- Hangs a guided air cylinder between the two beams of a sack gripper; the cylinder presses the sack down on the fingers.
- Datum: the beams' top faces, z = 0, midway between them. x runs along the beams.
- The beams' inner faces are 260 mm apart. Each has 8 mm T-slots at z = -20 and z = -60, and ends at z = -80.
- A plate covers the beams from z = 0 upward. It stays on the robot when the gripper is taken off, so nothing may be fixed to it. The M10 cap screws that hold it there have their heads below it, 10 mm high; two of them are at x = 0, y = ±80.
- The cylinder's top is 114 x 54 mm, with M8 threads at x = ±34, y = ±19. It should sit as high as it can.
- Load: 480 N upward when pressing; the cylinder with its plate weighs about 7 kg.
- 150 a year.

A U of 5 mm S235 sheet, laser-cut, bent twice and zinc-plated, spans the beams and needs no welding.

- Its top lies 13 mm under the cover plate, which leaves 5 mm over the cylinder's M8 cap heads, and 3 mm under the plate's own M10 heads.
- The legs, 260 mm over their outsides, lie flat on the beams and end 3 mm above their lower edges.
- Four M8 screws go into the lower slots. The upper ones lie behind the bends, where no screw head could seat.
- It is 116 mm wide, about as wide as the cylinder. Across the cylinder's holes 98 mm of sheet remains: 240 N x 108 mm / 408 mm³ = 64 MPa, well inside what S235 bears.
- All holes are 9 mm, and the feet have 8 mm corners.

CAD program (OpenSCAD, mm):

```openscad
// Press bracket. Here z = 0 is the cover plate's top, 15 mm above the beams' top faces.

$fn = 96;
eps = 0.01;

CLEAR = 9;  // for M8
GRIPPER_PLATE = [300, 340, 15];
BEAM = [40, 80];
BEAM_Y = 150;
SLOT_PITCH = 40;
BEAM_Z = -GRIPPER_PLATE[2] - BEAM[1] / 2;
SLOTS = [-SLOT_PITCH / 2, SLOT_PITCH / 2];
PRESS_BRACKET_WIDE = 116;
PRESS_BRACKET_THICK = 5;
PRESS_BRACKET_TOP = -28;
PRESS_BRACKET_FOOT = -92;
PRESS_BRACKET_CORNER = 8;
BEAM_INSIDE = BEAM_Y - BEAM[0] / 2;
PRESS_TOP = PRESS_BRACKET_TOP - PRESS_BRACKET_THICK;

// A block with its top corners rounded.
module arch(wide, foot, top, radius) {
    hull() {
        for (way = [-1, 1])
            translate([way * (wide / 2 - radius), top - radius])
                circle(radius);
        translate([-wide / 2, foot])
            square([wide, 1]);
    }
}

// The section of a bent strip; radius is the one inside the bends.
module strip(thick, radius) {
    difference() {
        arch(2 * BEAM_INSIDE, PRESS_BRACKET_FOOT, PRESS_BRACKET_TOP, radius + thick);
        arch(2 * (BEAM_INSIDE - thick), PRESS_BRACKET_FOOT - eps, PRESS_TOP, radius);
    }
}

// The bracket seen along y, with its feet's corners rounded; it stands clear of the top.
module front() {
    hull() {
        for (way = [-1, 1])
            translate([way * (PRESS_BRACKET_WIDE / 2 - PRESS_BRACKET_CORNER), PRESS_BRACKET_FOOT + PRESS_BRACKET_CORNER])
                circle(PRESS_BRACKET_CORNER);
        translate([-PRESS_BRACKET_WIDE / 2, PRESS_BRACKET_TOP])
            square([PRESS_BRACKET_WIDE, 1]);
    }
}

module press_cylinder_screws() {
    for (x = [-34, 34], y = [-19, 19])
        translate([x, y, PRESS_TOP - eps])
            cylinder(d = CLEAR, h = PRESS_BRACKET_THICK + 2 * eps);
}

// Each hole goes through both legs.
module beam_screws() {
    for (x = [-35, 35])
        translate([x, 0, BEAM_Z + SLOTS[0]])
            rotate([90, 0, 0])
                cylinder(d = CLEAR, h = 2 * (BEAM_INSIDE + eps), center = true);
}

module bracket() {
    difference() {
        intersection() {
            rotate([90, 0, 90])
                linear_extrude(PRESS_BRACKET_WIDE + 2, center = true)
                    strip(PRESS_BRACKET_THICK, PRESS_BRACKET_THICK);
            rotate([90, 0, 0])
                linear_extrude(2 * BEAM_INSIDE + 2, center = true)
                    front();
        }
        press_cylinder_screws();
        beam_screws();
    }
}

bracket();
```
